This is the frame part that holds optics, boards and pump in a benchtop analyser. Datum: x right from the optics' mounting face, y rearward from the pump's mounting face, z from the bench; the base plate's top is at 18.35.

- Optics, 3.2 kg, centred 50 mm left of their face: M4 at (y, z) 18, 370; 18, 220; 136, 345.
- Pump, 0.64 kg, in front: M4 at x 15 and 51, z 289 and 361. Its 42 mm square motor passes rearward at x 33, z 325. Its tray: M4 at the same x, z 272.
- Boards, on the right, on M3 standoffs: 114 x 100 about y 135, z 115; 50 x 30 about y 86, z 240.
- Base: M4 at x 15, y 31, 101, 181.
- Bulkhead, on the left face: y 14, z 50 and 170.
- Rear panel, at y 206: x -13, z 40 and 250.

A deck lies at z 384. Leads must cross from left to right, and below the pump from front to rear. 40 a year.

The optics pull the sheet over with 31 N x 50 mm = 1.6 N·m. A flat 1.9 mm sheet 206 wide has a second moment of 118 mm⁴ and would lean about 2° over 200 mm of height. So the sheet is flanged on all four sides and tied to base, bulkhead and rear panel.

It is 5052, 1.9 mm, laser-cut and folded four times; this alloy folds without cracking at a 2 mm inside radius. The front flange runs 83 mm to the right and becomes the pump's wall, with a 48 mm square opening for the motor. Foot and top turn right by 22 mm. The rear flange turns left, 34 mm, to meet the rear panel's screws. Corners are relieved by 3 mm so that the bends don't meet.

Clinch nuts and standoffs sit in holes of 5.4 and 4.2 mm where thin sheet can't hold a thread. Screw holes are 4.8 for M4, which takes up folding errors. Four 20 mm holes take grommets for the leads.

The model, in CadQuery:

```python
"""Upright. Carries the optics on its left, the boards on its right and the pump on its front flange; it is flanged all round, and tied to bulkhead and rear panel.
The origin is the whole analyser's: the brief's x 0 lies at x 67 here and its y 0 at y -16; z is the same."""

import cadquery as cq

FOOT_H = 12
BASE_T = 6.35
SHEET_T = 1.9
BEND_R = 2
BASE_Z, TURN = FOOT_H + BASE_T, BEND_R + SHEET_T  # TURN: what a bend takes of each leg
FLANGE = 22
RELIEF = 3
CORNER_R = 3
UPRIGHT_X = 67
UPRIGHT_TOP = 382
UPRIGHT_SPINE = 34
BULKHEAD_Y = -16
BULKHEAD_HALF = 150
BACK_Y = 190
UPRIGHT_FEET = [(UPRIGHT_X + 15, y) for y in (15, 85, 165)]
BACK_TIES = [(UPRIGHT_X + SHEET_T - 15, z) for z in (40, 250)]  # (x, z) on the rear panel
WEB_TIES = [(BULKHEAD_Y + 14, z) for z in (50, 170)]  # (y, z) on the upright
PUMP_TRAY_SCREWS = [(x, 272) for x in (82, 118)]
GROMMET_HOLE, UPRIGHT_WAYS, FRONT_WAY = 20, [(105, 295), (150, 205), (25, 90)], (105, 235)  # cable ways: (y, z) and (x, z)
MAIN_BOARD_AT = (119, 115)
MAIN_BOARD_HOLES = (57, 50)
LASER_BOARD_AT = (70, 240)
LASER_BOARD_HOLES = (25, 15)
FILM_AT = (-9, -10, 295)
MOUNTS = [(12, 75), (12, -75), (130, 50)]  # rubber buffers, (y, z)
PUMP_AT, PUMP_MOUNTS, PUMP_OPENING = (100, 325), (18, 36), 48  # (x, z) on the upright
COARSE = {3: 4, 4: 4.8}  # where bent, moulded or printed pieces meet
CLINCH_HOLE = {3: 4.2, 4: 5.4}


def pattern(middle, half):
    """Four points round a middle."""
    return [(middle[0] + u * half[0], middle[1] + v * half[1]) for u in (-1, 1) for v in (-1, 1)]


BOARD_POSTS = pattern(MAIN_BOARD_AT, MAIN_BOARD_HOLES) + pattern(LASER_BOARD_AT, LASER_BOARD_HOLES)
MODULE_MOUNTS = [(FILM_AT[1] + y, FILM_AT[2] + z) for y, z in MOUNTS]
FOOT_TANGENT = BASE_Z + TURN  # where a standing sheet turns into its foot

x, front, rear, low = (UPRIGHT_X, UPRIGHT_X + SHEET_T), BULKHEAD_Y + TURN, BACK_Y - TURN, FOOT_TANGENT + RELIEF
top, high = UPRIGHT_TOP - TURN, UPRIGHT_TOP - TURN - RELIEF
right, left = UPRIGHT_X + TURN, UPRIGHT_X - BEND_R  # where the flanges start from their bends

# web with its front and rear flanges
upright = (
    cq.Workplane("XY", origin=(0, 0, low))
    .moveTo(BULKHEAD_HALF, BULKHEAD_Y)
    .lineTo(right, BULKHEAD_Y)
    .tangentArcPoint((x[0], front), relative=False)
    .lineTo(x[0], rear)
    .tangentArcPoint((left, BACK_Y - SHEET_T), relative=False)
    .lineTo(x[1] - UPRIGHT_SPINE, BACK_Y - SHEET_T)
    .lineTo(x[1] - UPRIGHT_SPINE, BACK_Y)
    .lineTo(left, BACK_Y)
    .tangentArcPoint((x[1], rear), relative=False)
    .lineTo(x[1], front)
    .tangentArcPoint((right, BULKHEAD_Y + SHEET_T), relative=False)
    .lineTo(BULKHEAD_HALF, BULKHEAD_Y + SHEET_T)
    .close()
    .extrude(high - low)
    .edges("|Y and (>X or <X)")
    .fillet(CORNER_R)
)

# web with its foot and top flange
channel = (
    cq.Workplane("XZ", origin=(0, rear - RELIEF, 0))
    .moveTo(UPRIGHT_X + FLANGE, BASE_Z)
    .lineTo(right, BASE_Z)
    .tangentArcPoint((x[0], FOOT_TANGENT), relative=False)
    .lineTo(x[0], top)
    .tangentArcPoint((right, UPRIGHT_TOP), relative=False)
    .lineTo(UPRIGHT_X + FLANGE, UPRIGHT_TOP)
    .lineTo(UPRIGHT_X + FLANGE, UPRIGHT_TOP - SHEET_T)
    .lineTo(right, UPRIGHT_TOP - SHEET_T)
    .tangentArcPoint((x[1], top), relative=False)
    .lineTo(x[1], FOOT_TANGENT)
    .tangentArcPoint((right, BASE_Z + SHEET_T), relative=False)
    .lineTo(UPRIGHT_X + FLANGE, BASE_Z + SHEET_T)
    .close()
    .extrude(rear - front - 2 * RELIEF)
    .edges("|Z and >X")
    .fillet(CORNER_R)
)

# the web's corners run slantwise from bend to bend
web = (
    cq.Workplane("YZ", origin=(UPRIGHT_X, 0, 0))
    .polyline([
        (front, low), (front + RELIEF, FOOT_TANGENT), (rear - RELIEF, FOOT_TANGENT), (rear, low),
        (rear, high), (rear - RELIEF, top), (front + RELIEF, top), (front, high),
    ])
    .close()
    .extrude(SHEET_T)
)
upright = upright.union(channel).union(web)

foot_plane = cq.Workplane("XY", origin=(0, 0, BASE_Z))
web_plane = cq.Workplane("YZ", origin=(UPRIGHT_X, 0, 0))
back_plane = cq.Workplane("XZ", origin=(0, BACK_Y, 0))
front_plane = cq.Workplane("XZ", origin=(0, BULKHEAD_Y, 0))

upright = (
    upright
    .cut(foot_plane.pushPoints(UPRIGHT_FEET).circle(COARSE[4] / 2).extrude(SHEET_T))
    .cut(web_plane.pushPoints(MODULE_MOUNTS + WEB_TIES).circle(COARSE[4] / 2).extrude(SHEET_T))
    .cut(web_plane.pushPoints(BOARD_POSTS).circle(CLINCH_HOLE[3] / 2).extrude(SHEET_T))
    .cut(web_plane.pushPoints(UPRIGHT_WAYS).circle(GROMMET_HOLE / 2).extrude(SHEET_T))
    .cut(back_plane.pushPoints(BACK_TIES).circle(CLINCH_HOLE[4] / 2).extrude(SHEET_T))
    .cut(
        front_plane.pushPoints(pattern(PUMP_AT, PUMP_MOUNTS) + PUMP_TRAY_SCREWS)
        .circle(CLINCH_HOLE[4] / 2)
        .extrude(-SHEET_T)
    )
    .cut(front_plane.pushPoints([FRONT_WAY]).circle(GROMMET_HOLE / 2).extrude(-SHEET_T))
    .cut(
        front_plane.pushPoints([PUMP_AT])
        .rect(PUMP_OPENING, PUMP_OPENING)
        .extrude(-SHEET_T)
        .edges("|Y")
        .fillet(CORNER_R)
    )
)

result = upright
```
